- An 11 kg robotic mower is carried by this grip at its tail, nose hanging down. Design pull: 220 N straight aft.
- Datum: ground under mid-axle; x sideways, y aft, z up; mm.
- It mounts on four tub bosses whose faces lie at y 99: (x, z) = (±90, 96) and (±54, 112), drilled for 4.2 mm screws.
- Keep clear of a Ø13 vent at x −69, z 115, and of two rubber straps that cover x 77 to 103 on each side from z 104 upward.
- A hand-sensing metal strip, 100 × 7 × 1, lies under the grip at y 143 with its upper face at z 77.5. Its 2.9 mm screws are 80 apart. Its 1.4 mm lead runs forward near x 100, z 77, under the tub's floor at z 82, and up through that floor at x 103, y 72.
- Room for four fingers. Rain, sun and mud.
- 8,000 a year.

Fingers need a gap, so the loop's rear bar starts at about y 135 and leaves some 32 mm to the back plate. The bar is about 16 mm deep and 17 mm high.

I mould it in glass-filled polyamide as a channel with 3 mm walls, open below. That cools evenly, leaves the mould downward once a slide has drawn the pins of the back plate's five holes, and hides the sensing strip where the fingers close. Two bosses hold the strip, and a thin rib backs it between them.

The back plate reaches z 119 only within about 61 mm of the middle, which clears the vent by some 1.5 mm. Further out it stops at z 104, under the straps.

The pull doesn't share out evenly, for it acts at about z 80.5, below all four screws. Taken about the upper pair, the lower pair holds 220 × 31.5 / 16 = 433 N, some 217 N a screw, while the plate's top presses on the upper bosses. The 3 mm plate between the legs and the lower pair also bends. That is the section to load-test.

The model, in CadQuery:

```python
"""Handle."""

import math
import cadquery as cq

UP = (0, 0, 1)
DOWN = (0, 0, -1)
WALL = 3
DRAFT = 1
CLEAR = 4.6
SMALL_PILOT = 2.3
SMALL_BOSS = 6.4
HANDLE_PLAN = [(110, 100), (89, 137), (64, 151)]
HANDLE_HOLE = [(90, 102.4), (75, 127), (52, 135)]
HANDLE_R = (40, 26)  # outside and inside
ELECTRODE = dict(size=(100, 7, 1), y=143, z=77.5, screw=40)  # in the grip, it senses a hand
GRIP_HOLE = (100, 77, 3)  # its lead's way through the back plate: x, z, diameter
HANDLE_Z, BACK_Y, BACK_TOP = (72, 89), 99, (104, 119)
HANDLE_SCREWS = [(90, 96), (54, 112)]  # x, z


def tan(angle):
    return math.tan(math.radians(angle))


def peg(at, way, d, length, draft):
    """A round boss or core pin, d across where it starts; it narrows by its draft."""
    return cq.Solid.makeCone(d / 2, d / 2 - length * tan(draft), length, cq.Vector(*at), cq.Vector(*way))


def rounded(points, radius, by=0):
    """The polygon with round corners, set in by so much."""
    wire = cq.Wire.makePolygon([cq.Vector(x, y, 0) for x, y in points], close=True)
    if by:
        wire = wire.offset2D(-by, "intersection")[0]
    return cq.Sketch().face(wire).vertices().fillet(max(radius - by, 0.6))


def mirrored(half):
    """The points of the left half, then those of the right."""
    return [*half, *((-p[0], *p[1:]) for p in half[::-1])]


def handle_form(w):
    """The handle's loop as a closed solid ring, w under its skin."""
    low, high = HANDLE_Z
    outside = rounded(mirrored([(HANDLE_PLAN[0][0] + 42, BACK_Y - 73), *HANDLE_PLAN[1:]]), HANDLE_R[0], w)
    inside = rounded(mirrored([(HANDLE_HOLE[0][0] + 36, BACK_Y - 56), *HANDLE_HOLE[1:]]), HANDLE_R[1], -w)
    # the hole narrows downwards, so it is drawn upwards and turned over
    hole = (
        cq.Workplane("XY")
        .placeSketch(inside)
        .extrude(high - low + 1, taper=3)
        .rotate((0, 0, 0), (0, 1, 0), 180)
        .translate((0, 0, high))
    )
    return (
        cq.Workplane("XY", origin=(0, 0, low))
        .placeSketch(outside)
        .extrude(high - w - low, taper=3)
        .cut(hole)
        .faces(">Z")
        .edges()
        .fillet(max(2.5 - w, 0.6))
    )


def back_face(z):
    """The aft face of the handle's back plate, with its draft."""
    return BACK_Y + WALL + (BACK_TOP[0] - z) * tan(0.6)


def electrode_screws():
    return mirrored([(ELECTRODE["screw"], ELECTRODE["y"], ELECTRODE["z"])])


low, high = HANDLE_Z
wide, narrow = HANDLE_PLAN[0][0], HANDLE_SCREWS[1][0] + 7
back = [(wide + 0.6, low), (wide - 0.4, high), (wide - 8, BACK_TOP[0]), (narrow + 0.5, BACK_TOP[0]), (narrow, BACK_TOP[1])]

# the hollow grip, aft of the back plate's front face
aft = cq.Workplane("XY").box(400, 100, 100, centered=(True, False, False)).translate((0, BACK_Y + 1, 50))
handle = handle_form(0).cut(handle_form(WALL)).intersect(aft)

# the back plate
side = [(0, low), (back_face(high) - 0.2, low), (back_face(high), high - 1), (back_face(130), 130), (0, 130)]
plate = (
    cq.Workplane("XZ", origin=(0, BACK_Y, 0))
    .polyline(mirrored(back))
    .close()
    .extrude(-5)
    .intersect(cq.Workplane("YZ").polyline(side).close().extrude(150, both=True))
)
handle = handle.union(plate)

for x, y, z in electrode_screws():
    handle = handle.union(cq.Workplane(obj=peg((x, y, high - 1), DOWN, SMALL_BOSS, high - 1 - z, DRAFT)))

# backs the electrode
length, depth = ELECTRODE["size"][0] - 2, high - 1 - ELECTRODE["z"]
thinner = 2 * depth * tan(0.55)
fin = (
    cq.Workplane("XY", origin=(0, ELECTRODE["y"], ELECTRODE["z"]))
    .rect(length - thinner, 2 - thinner)
    .workplane(offset=depth)
    .rect(length, 2)
    .loft(ruled=True)
)
handle = handle.union(fin)

for at in electrode_screws():
    handle = handle.cut(cq.Workplane(obj=peg(at, UP, SMALL_PILOT, 9.6, 0.5)))

screw_holes = cq.Workplane("XZ", origin=(0, BACK_Y, 0)).pushPoints(mirrored(HANDLE_SCREWS)).circle(CLEAR / 2).extrude(-4)
grip_hole = cq.Workplane("XZ", origin=(0, BACK_Y, 0)).center(*GRIP_HOLE[:2]).circle(GRIP_HOLE[2] / 2).extrude(-4)
handle = handle.cut(screw_holes).cut(grip_hole)

result = handle
```
